Riders of an exercise bike want a drink within reach. A holder sits on the frame's sloping tube, which rises at 43°. Datum: the lower fixing screw, at the underside of its strap; lengths run up the tube.

- It is carried by two flat steel straps, 20 mm long, 24 mm wide and 1.9 mm thick. Their M5 screws are at 0 and 64 mm. The screw heads are 9.5 mm across and must stay open to a key from above.
- It holds a 73 mm bicycle bottle of about 0.7 kg when full, which is taken out and put back with one hand.
- A cover rises across the tube at 158 mm.
- No sharp ends may face the hand.
- Dry rooms; 40,000 a year.

One bent wire does the whole job. It is 4.5 mm mild steel, welded to the straps and powder coated.

Two runs of the wire lie on the straps, 9 mm to each side of the screws. That leaves 2 mm beside each screw head, and the bottle rests on both runs as on a pair of rails. At the lower end the wire turns outward and up, 26 mm below the first screw, and so forms the stop under the bottle.

The side runs stand 33 mm out and 70 mm up. They leave about 4.5 mm round a 73 mm bottle, enough for one-handed use. A hoop joins them over the bottle. At the top, the rails rise 12 mm into a cross loop that ends at 136 mm, short of the cover. A bottle that is still full width there rides up 13 mm on the loop. That lifts it about 7 mm at the hoop, which has room for only 6 mm, so it jams before it reaches the stop. Before the holder is made, the loop's two corners must come down from 16 mm to the rails' 4.15 mm; the bottle then rises only 1 mm there. Samples must prove the fit.

Both wire ends lie on the lower strap, 6 mm apart under the bottle, where no hand touches them. The tightest bends have an 8 mm centre radius, over one wire diameter inside.

The model, in FreeCAD:

```python
"""Bottle holder."""

from math import sin, tan
import FreeCAD as App
import Part
from FreeCAD import Vector


def bent(corners):
    """Straights and arcs through corners (x, y, z) or (x, y, z, radius)."""
    points = [Vector(*c[:3]) for c in corners]
    edges, end = [], points[0]
    for before, p, after, c in zip(points, points[1:], points[2:], corners[1:]):
        u, v = (before - p).normalize(), (after - p).normalize()
        half = u.getAngle(v) / 2
        reach = c[3] / tan(half)
        start = p + u * reach
        edges.append(Part.LineSegment(end, start).toShape())
        end = p + v * reach
        middle = p + (u + v).normalize() * (c[3] / sin(half) - c[3])
        edges.append(Part.Arc(start, middle, end).toShape())
    edges.append(Part.LineSegment(end, points[-1]).toShape())
    return Part.Wire(edges)


WALL = 1.9
CAGE_WIRE = 4.5
CAGE_Y = 9
CAGE_Z = WALL + CAGE_WIRE / 2
CAGE = [(3, -CAGE_Y, CAGE_Z), (88, -CAGE_Y, CAGE_Z, 20), (134, -17, 16, 13), (134, 17, 16, 13), (88, CAGE_Y, CAGE_Z, 20), (-26, CAGE_Y, CAGE_Z, 8), (-26, 33, 70, 8), (60, 33, 70, 8),
        (62, 0, 102, 30), (60, -33, 70, 8), (-26, -33, 70, 8), (-26, -CAGE_Y, CAGE_Z, 8), (-3, -CAGE_Y, CAGE_Z)]  # for a 73 mm bottle

profile = Part.Wire(Part.Circle(Vector(*CAGE[0]), Vector(1, 0, 0), CAGE_WIRE / 2).toShape())
result = bent(CAGE).makePipeShell([profile], True, False)
Part.show(result)
```
